- Upper torso frame of a 1.34 kg humanoid: carries both arms (95 g each) and the head (60 g). Five a year, indoors.
- Datum: x = 0 midplane, y = 0 shoulder axis, backward positive, z = 0 waist.
- Below: deck at z = 45, M2 clearance holes at x ±33.5, y 16 and 32.
- Battery tray on the deck: x ±45.5, back to y = 10.2, up to z = 66.5.
- Shoulder servos: axis z = 79, ears seated at x = ±40, case 29 x 13 from y = -6.5 to 22.5, ear holes at y = -10 and 26. Stall 0.35 N m.
- Neck servo: upright axis at x = y = 0, ear tops at z = 93, case 23 x 12 from x = -17 to 6, ear holes at x = -20.5 and 9.5.
- Chest cover rests at z = 95; M2 screws at x ±33, y -4 and 9.
- Back plate face y = 42; M2 screws at x ±30, z 88.5.
- Leads enter through the top and left side.

Three servos and a cover have to hang over a tray that is wider than the shoulder seats. An arch does this: two sides, a top, and feet turned inward on the deck. It is laser-cut and folded from 2 mm 5052-H32, because nearly every screw ends in this piece and 2 mm gives an M2 thread one diameter.

The sides' lower front is cut away to y = 11 and z = 67.3, which leaves 0.8 mm behind and above the tray, and 0.5 mm at its rear top edge, where the cut-out's corner is rounded. Each side has a small ear in front, since the servo's front screw lies right on the 47 mm deep frame's edge. At stall the ear screws see 0.35 N m / 36 mm = 10 N, which is little.

The servo windows have 0.25 mm play all round, and those at the shoulders a notch for the lead. Two tabs bend down behind to meet the back plate, so the arch is braced at the top as well as at its feet. Holes of 16 mm, two in the top and one in the left side, take rubber grommets for the leads.

CAD program (CadQuery, mm):

```python
"""Shoulder frame. An arch on the deck that reaches forward over the battery tray: shoulder pitch servos in its sides, neck servo under its top."""

import cadquery as cq

B = 2  # frames, clamps and all that is tapped: one diameter of M2 thread, tightened to 0.15 N m
S = 1.0  # covers, forearms and foot plate
CORNER_R = 1  # on free corners that a hand meets
BEND_B = 2 * B
TAPPED = 2.0


class Servo:
    """A hobby servo about its output: the ears' underside is z = 0, the long end lies at -x, the lead leaves at +x."""

    def __init__(self, length, width, near, up, collar):
        self.width, self.near, self.far = width, near, length - near
        self.holes = (near + EAR_PITCH, -self.far - EAR_PITCH)
        self.face = up + collar + HORN_H  # ears to the horn's face


EAR_T = 2.5
EAR_PITCH = 3.5
WINDOW_PLAY = 0.25  # round a servo's case
NOTCH_W, NOTCH_L = 4.6, 1.5  # lets the lead through a window beside the case
HORN_H = 5
LEG = Servo(35, 15, 7.5, up=9.5, collar=2)
MID = Servo(29, 13, 6.5, up=8, collar=2.5)
MICRO = Servo(23, 12, 6, up=7, collar=3)
FORK_GAP = 1.3  # the bush's flange, and end play for the bends of fork and clamp
HIP_HORN_Y, HIP_FRONT = 28, -21.5
CHEST_TOP = 96
CHEST_SCREWS = [(x, y) for x in (-33, 33) for y in (-4, 9)]
FRAME_FRONT = HIP_FRONT - FORK_GAP - B
FRAME_BACK = HIP_HORN_Y + LEG.face - EAR_T
FRAME_HALF = 40
DECK_Z = 45
TOP_Z, SIDE_Y = CHEST_TOP - S, (-10, 37)
DECK_SCREWS = [(x, y) for x in (-33.5, 33.5) for y in (16, 32)]
BACK_SCREWS = [(-30, 88.5), (30, 88.5)]
BATTERY_D = 17
BATTERY_H = 29
BAY_T, BAY_PLAY = 2, 0.5  # the printed battery tray and its door: their wall, and the play round the pack
BATTERY_FRONT, BATTERY_Z = FRAME_FRONT + BEND_B, DECK_Z + BAY_T
BAY_TOP = BATTERY_Z + BATTERY_D + BAY_PLAY + BAY_T
BAY_BACK = BATTERY_FRONT + BATTERY_H + BAY_T
TOP_GROMMETS = [(17, 23), (-17, 23)]
SIDE_GROMMET = (24, 60.5)
SHOULDER_Z = 79
RUBBER_GROMMET_HOLE = 16  # hole in the panel


def side(x):
    """Sketches in (y, z); extrudes toward +x."""
    return cq.Workplane("YZ", origin=(x, 0, 0))


def front(y):
    """Sketches in (x, z); extrudes toward -y."""
    return cq.Workplane("XZ", origin=(0, y, 0))


def level(z):
    """Sketches in (x, y); extrudes upward."""
    return cq.Workplane("XY", origin=(0, 0, z))


def patch(u0, u1, v0, v1, r):
    """A rectangle with rounded corners."""
    return (
        cq.Sketch()
        .push([((u0 + u1) / 2, (v0 + v1) / 2)])
        .rect(u1 - u0, v1 - v0)
        .reset()
        .vertices()
        .fillet(r)
    )


def pins(plane, depth, points, d):
    """Cutters for a set of round holes."""
    return plane.pushPoints(points).circle(d / 2).extrude(depth)


# The arch, with flanges that turn in on the deck
depth = SIDE_Y[1] - SIDE_Y[0]
frame = (
    front(SIDE_Y[1])
    .placeSketch(patch(-FRAME_HALF, FRAME_HALF, DECK_Z, TOP_Z, 2 * B))
    .extrude(depth)
    .cut(
        front(SIDE_Y[1])
        .placeSketch(patch(B - FRAME_HALF, FRAME_HALF - B, DECK_Z + B, TOP_Z - B, B))
        .extrude(depth)
    )
    .cut(level(DECK_Z).box(2 * (FRAME_HALF - 10), 100, 3 * B))
)

# Room for the battery tray
frame = frame.cut(
    side(-FRAME_HALF)
    .placeSketch(patch(SIDE_Y[0] - 5, BAY_BACK + 0.8, DECK_Z - 5, BAY_TOP + 0.8, 1.5))
    .extrude(2 * FRAME_HALF)
)

# Free corners of the flanges and of the sides
frame = frame.edges("|Z").filter(lambda e: abs(e.Center().x) < FRAME_HALF - 9).fillet(CORNER_R)
frame = (
    frame.edges("|X")
    .filter(lambda e: abs(e.Center().y - SIDE_Y[0]) < 0.01 and e.Center().z < SHOULDER_Z)
    .fillet(CORNER_R)
)

# Shoulder servos
for x in (FRAME_HALF - B, -FRAME_HALF):
    frame = frame.union(
        side(x)
        .placeSketch(patch(-MID.holes[0] - 2.5, 0, SHOULDER_Z - 5, SHOULDER_Z + 5, 2))
        .extrude(B)
    )
half = MID.width / 2 + WINDOW_PLAY
for window in (
    patch(-MID.near - WINDOW_PLAY, MID.far + WINDOW_PLAY, SHOULDER_Z - half, SHOULDER_Z + half, 0.6),
    patch(-MID.near - NOTCH_L, 0, SHOULDER_Z - NOTCH_W / 2, SHOULDER_Z + NOTCH_W / 2, 0.5),
):
    frame = frame.cut(side(-FRAME_HALF).placeSketch(window).extrude(2 * FRAME_HALF))
frame = frame.cut(pins(side(-FRAME_HALF), 2 * FRAME_HALF, [(-y, SHOULDER_Z) for y in MID.holes], TAPPED))
frame = frame.cut(pins(side(FRAME_HALF - B), B, [SIDE_GROMMET], RUBBER_GROMMET_HOLE))

# Tabs for the back cover
for x, z in BACK_SCREWS:
    frame = frame.union(
        side(x - 5)
        .moveTo(FRAME_BACK, z - 4)
        .lineTo(FRAME_BACK, TOP_Z - 2 * B)
        .tangentArcPoint((-2 * B, 2 * B))
        .lineTo(SIDE_Y[1] - 1, TOP_Z)
        .lineTo(SIDE_Y[1] - 1, TOP_Z - B)
        .lineTo(FRAME_BACK - 2 * B, TOP_Z - B)
        .tangentArcPoint((B, -B))
        .lineTo(FRAME_BACK - B, z - 4)
        .close()
        .extrude(10)
        .edges("|Y and <Z")
        .fillet(CORNER_R)
    )
frame = frame.cut(pins(front(FRAME_BACK), B, BACK_SCREWS, TAPPED))
frame = frame.cut(pins(level(DECK_Z), B, DECK_SCREWS, TAPPED))

# Neck servo, chest screws and grommets in the top
half = MICRO.width / 2 + WINDOW_PLAY
top = level(TOP_Z - B)
frame = (
    frame.cut(
        level(TOP_Z - B)
        .placeSketch(patch(-MICRO.far - WINDOW_PLAY, MICRO.near + WINDOW_PLAY, -half, half, 0.6))
        .extrude(B)
    )
    .cut(pins(level(TOP_Z - B), B, [(x, 0) for x in MICRO.holes] + CHEST_SCREWS, TAPPED))
    .cut(pins(level(TOP_Z - B), B, TOP_GROMMETS, RUBBER_GROMMET_HOLE))
)

result = frame
```
